A small mechanical bird turns on its post while the carrier that holds it can fold. The rack turns the post. It slides in a 1.9 mm bore along the fold axis. Datum: the point on that axis beside the post; x to the right, y to the back, z up.

- The post has 10 brass teeth, module 0.3, shifted by +0.2, with its axis at y = 2.01. It must turn 153 degrees as the rack moves 4 mm to the left.
- The bore is blind at x = -12. A coil spring in it pushes the rack to the right with up to 0.31 N, and needs 3.5 mm at full travel.
- A brass blade 0.8 mm thick, near x = 25.3, pushes the rack left. It leans by up to 12 degrees. Its edge begins at y = 0.75; a lip on it, 0.75 mm below the axis, reaches to y = -0.4.
- Carrier and rack fold back 64.5 degrees about the axis; the blade doesn't. It must keep hold throughout.

300 a year.

The rack has to pass a round bore, so I make it 1.5 × 1 mm: the diagonal is 1.8 mm, and the bore guides it on its corners. It is laser-cut from 1 mm O1 tool steel, and the teeth are cut afterwards on the gear machine. They leave 0.8 mm of solid metal behind them.

153 degrees on a pitch radius of 1.5 mm is 4.0 mm of travel. The left end lies at x = -4.1 and goes to -8.1, which leaves the spring 3.9 mm.

At the right the blade stands in a neck 1.4 mm long and 0.6 mm thick, between a spur and a head. It pushes a round knob of 0.4 mm radius at y = 1.2, which lets it lean. As the carrier folds, the knob swings down to about 1.1 mm below the axis, and there the blade's lip takes over. Only the spring keeps the knob on the blade. The head can't: it ends at y = 0.55, 0.2 mm in front of the blade's edge, and as it folds it comes no lower than 0.74 mm below the axis, just above the lip.

CAD program (CadQuery, mm):

```python
"""Rack."""

import math
import cadquery as cq


def polar(radius, angle, centre=(0, 0)):
    return (centre[0] + radius * math.cos(math.radians(angle)), centre[1] + radius * math.sin(math.radians(angle)))


BACKLASH = 0.03
LEVER_T = 0.8
BLADE_AT = (25.3, -10.9)
BLADE_TILT = 12
LIFT_AXIS = (-13.5, 31)
RACK_MODULE = 0.3
RACK_W = 1.5
RACK_T = 1
RACK_TAIL = -4.1
RACK_STEP, RACK_SHANK, RACK_NECK, RACK_SPUR, RACK_HEAD = 15.3, -0.2, 0.3, -1.6, (26.4, 27.4)  # the turn lever's blade lies in the neck, between the spur and the head
KNOB_Y = 1.2
KNOB_R = 0.4

FLANK = math.tan(math.radians(20))
RACK_PITCH, RACK_GAPS = math.pi * RACK_MODULE, range(-2, 16)
KNOB_X = BLADE_AT[0] + (BLADE_AT[1] - LIFT_AXIS[0] - KNOB_Y) * math.tan(math.radians(BLADE_TILT)) - (LEVER_T / 2 + KNOB_R) / math.cos(math.radians(BLADE_TILT))


def rack_blank():
    half, (inner, outer), cheek = RACK_W / 2, RACK_HEAD, KNOB_X + KNOB_R / 2
    low, high = -1, 0.55
    head_r = (high - low) / 2
    blank = (
        cq.Workplane("XY", origin=(0, 0, -RACK_T / 2))
        .moveTo(RACK_TAIL, -half)
        .lineTo(RACK_STEP, -half)
        .lineTo(RACK_STEP + 0.5, RACK_SHANK)
        .lineTo(cheek - 1.2, RACK_SHANK)
        .lineTo(cheek - 1.1, RACK_SPUR)
        .lineTo(cheek, RACK_SPUR)
        .lineTo(cheek, -RACK_NECK)
        .lineTo(inner, -RACK_NECK)
        .lineTo(inner, low)
        .lineTo(outer - head_r, low)
        .threePointArc((outer, (low + high) / 2), (outer - head_r, high))
        .lineTo(inner, high)
        .lineTo(inner, RACK_NECK)
        .lineTo(cheek, RACK_NECK)
        .lineTo(cheek, KNOB_Y)
        .lineTo(*polar(KNOB_R - 0.02, 125, (KNOB_X, KNOB_Y)))
        .lineTo(KNOB_X - 1.4, half)
        .lineTo(RACK_TAIL, half)
        .close()
        .extrude(RACK_T)
    )
    corners = [
        (cheek - 1.2, RACK_SHANK, 0.1),
        (cheek - 1.1, RACK_SPUR, 0.55),
        (cheek, RACK_SPUR, 0.55),
        (inner, low, 0.1),
        (inner, high, 0.1),
        (KNOB_X - 1.4, half, 1.5),
    ]
    for x, y, radius in corners:
        blank = blank.edges(cq.selectors.NearestToPointSelector((x, y, 0))).fillet(radius)
    knob = cq.Workplane("XY", origin=(KNOB_X, KNOB_Y, -RACK_T / 2)).circle(KNOB_R).extrude(RACK_T)
    return blank.union(knob)


line, half = RACK_W / 2 - RACK_MODULE, RACK_PITCH / 4 + BACKLASH / 2
root, root_y = half - 1.25 * RACK_MODULE * FLANK, line - 1.25 * RACK_MODULE
tip, tip_y = half + 1.2 * RACK_MODULE * FLANK, line + 1.2 * RACK_MODULE
gap = (
    cq.Workplane("XY", origin=(0, 0, -RACK_T))
    .polyline([(root, root_y), (tip, tip_y), (-tip, tip_y), (-root, root_y)])
    .close()
    .extrude(2 * RACK_T)
)
gaps = (
    cq.Workplane("XY")
    .pushPoints([(k * RACK_PITCH, 0) for k in RACK_GAPS])
    .eachpoint(lambda loc: gap.val().moved(loc))
)

result = rack_blank().cut(gaps)
```
